Cables enter our battery cabinet from above, through a removable cover on the roof that holds their glands and lets a breaker's hot gas out. The roof has two openings 64 mm deep, from x -245 to -5 mm and from 75 to 245 mm about the cover's centre, and M6 threads at x 0 and ±255, y ±44 (y towards the door); other roof fittings leave 550 x 124 mm. Two power cables hang at x -217 and -33, y 8, the earth cable ends at x 207, y -24, and the signal terminals are at x 100, y -13; the first three need M32 glands with nuts 36 mm across flats, the last an M20 gland with a 24 mm nut, while the breaker vents upward at x -125. No opening may pass a 12.5 mm ball, and we build 1,000 a year.

The cover is a flat plate, because the roof supports it all round and glands need only round holes. It is laser cut from 1.5 mm galvanised sheet, which needs no paint on top of the cabinet.

- **Outline:** 536 x 110 mm. It overlaps the openings by 23 mm at their outer edges, which gives the six screws room.
- **Power glands:** 32.3 mm holes straight above the cables' ends, so that thick cables needn't bend.
- **Earth and signal glands:** 32.3 and 20.3 mm holes at y -8. Straight above the earth cable's end, at y -24, the nut would reach y -42 and foul the roof, whose opening ends at -32. At -8 its corners reach -29.
- **Gas vents:** 84 holes of 4 mm, between the power glands and above the breaker. They give 84 x 12.6 = 1,060 mm², and each is far too small for the 12.5 mm ball.
- **Screw holes:** 8 mm for M6, to allow for tolerance.

The part in CadQuery (millimetres):

```python
"""Gland plate."""

import cadquery as cq

BOTH = (-1, 1)
PANEL_HOLE = 8  # for M6, with play for the frame's tolerance
SKIN = 1.5
LUG_D = 18
PLATE_Y = 271
SCREEN_T = 2
BREAKER_X = -125
BREAKER_Y = PLATE_Y + SCREEN_T
BREAKER_POLE = 35
PAD_TOP = 30
BAR_T = 5
BAR_STUD_X = 57
BAR_Y = BREAKER_Y + PAD_TOP
EARTH_X = 225
EARTH_STUD_X = (-18, 18)
RAIL_X = 100
GLAND_Y = 309
GLAND_PLATE_L = 536
GLAND_PLATE_W = 110
GLAND_SCREW_AT = [(x, s * 44) for x in (-255, 0, 255) for s in BOTH]
POWER_GLAND = dict(m=32, af=34, height=26, entry=8, bore=21)
SIGNAL_GLAND = dict(m=20, af=22, height=21, entry=6, bore=13)
GLAND_PLAY = 0.3  # gland hole M32, gland hole M20
ARC_VENT_D, ARC_VENT_PITCH, ARC_VENTS = 4, 8, (14, 6)  # let the arc's gas out through the roof
OUTPUT_X = [BREAKER_X + s * (BREAKER_POLE + BAR_STUD_X) for s in BOTH]
GLAND_STAGGER = BAR_Y + BAR_T + LUG_D / 2 - GLAND_Y  # the power cables drop straight to their lugs; the earth and signal glands lie as far behind the middle
POWER_GLAND_AT = [(x, GLAND_STAGGER) for x in OUTPUT_X] + [(EARTH_X + EARTH_STUD_X[0], -GLAND_STAGGER)]


plate = (
    cq.Workplane("XY")
    .box(GLAND_PLATE_L, GLAND_PLATE_W, SKIN, centered=(True, True, False))
    .edges("|Z")
    .fillet(5)
    .faces(">Z")
    .workplane(origin=(0, 0, 0))
    .pushPoints(GLAND_SCREW_AT)
    .hole(PANEL_HOLE)
    .pushPoints(POWER_GLAND_AT)
    .hole(POWER_GLAND["m"] + GLAND_PLAY)
    .pushPoints([(RAIL_X, -GLAND_STAGGER)])
    .hole(SIGNAL_GLAND["m"] + GLAND_PLAY)
    .center(BREAKER_X, 0)
    .rarray(ARC_VENT_PITCH, ARC_VENT_PITCH, *ARC_VENTS)
    .hole(ARC_VENT_D)
)

result = plate
```
